Seal the lid of a washing robot's control box to IP54. The lid comes off for service and must seal again afterwards.

The seat is a flat metal rim, 336 × 192 mm outside with 12 mm corners, round an opening of 296.2 × 152.2 mm with 3 mm corners. The lid is a flat 1.9 mm sheet of the rim's outer size.

From the opening's centre, ten M4 screws hold it: at (±140, ±89), (±68, −89), (±47, 89) and (±161, 0). A steel ring round each screw, 8 mm across and 2 mm high, stops the lid. Spray reaches the joint, and temperatures run from 5 to 70 °C. Fifty are needed yearly.

A thin sheet lid bows between its screws, so the seal must be soft enough to follow it without much force. Foam does that. It must have closed cells, as open ones soak water through, and be of silicone, which still springs back after long squeezing at 70 °C.

The steel rings fix the closed gap at 2 mm. Foam 3 mm thick is then squeezed by a third, however hard the screws are tightened, so it isn't crushed when the lid is refitted.

The gasket covers the whole rim, a band 19.9 mm wide. The screws lie toward its outer edge. Their holes are 8.3 mm, to pass the 8 mm rings, and they leave 8.7 mm of unbroken foam between hole and opening. Water that creeps in along a screw is still outside the seal.

It is one closed piece, so there is no joint at a corner to leak. A laser cuts it from sheet, which needs no die for 50 a year.

The part in build123d (millimetres):

```python
"""Box gasket."""

from functools import cache
from build123d import *

THIN = 1.9
SIDES = (-1, 1)
BOX_X = 150
BOX_HALF = 78
BOX_RIM = 18
LID_ROW_Y = 89
DRIVER_HOLE_X = 68
LID_BOLTS = [(s * x, way * LID_ROW_Y) for way, inner in zip(SIDES, (DRIVER_HOLE_X, 47)) for s in SIDES for x in (inner, 140)] + [(s * 161, 0) for s in SIDES]
GASKET_T, GASKET_STOP = 3, (4.3, 8, 2)  # rings round the screws hold the foam's squeeze at a third


def holes(d, reach, places):
    """Holes along the z of each place, reach deep both ways."""
    with Locations(*places):
        Cylinder(d / 2, 2 * reach, mode=Mode.SUBTRACT)


def box_mouth():
    with BuildSketch() as mouth:
        RectangleRounded(2 * (BOX_X + BOX_RIM), 2 * (BOX_HALF + BOX_RIM), 12)
        RectangleRounded(2 * (BOX_X - THIN), 2 * (BOX_HALF - THIN), 3, mode=Mode.SUBTRACT)
    return mouth.sketch


@cache
def make_box_gasket():
    with BuildPart() as gasket:
        extrude(box_mouth(), amount=GASKET_T)
        holes(GASKET_STOP[1] + 0.3, GASKET_T, LID_BOLTS)
    return gasket.part


result = make_box_gasket()
```
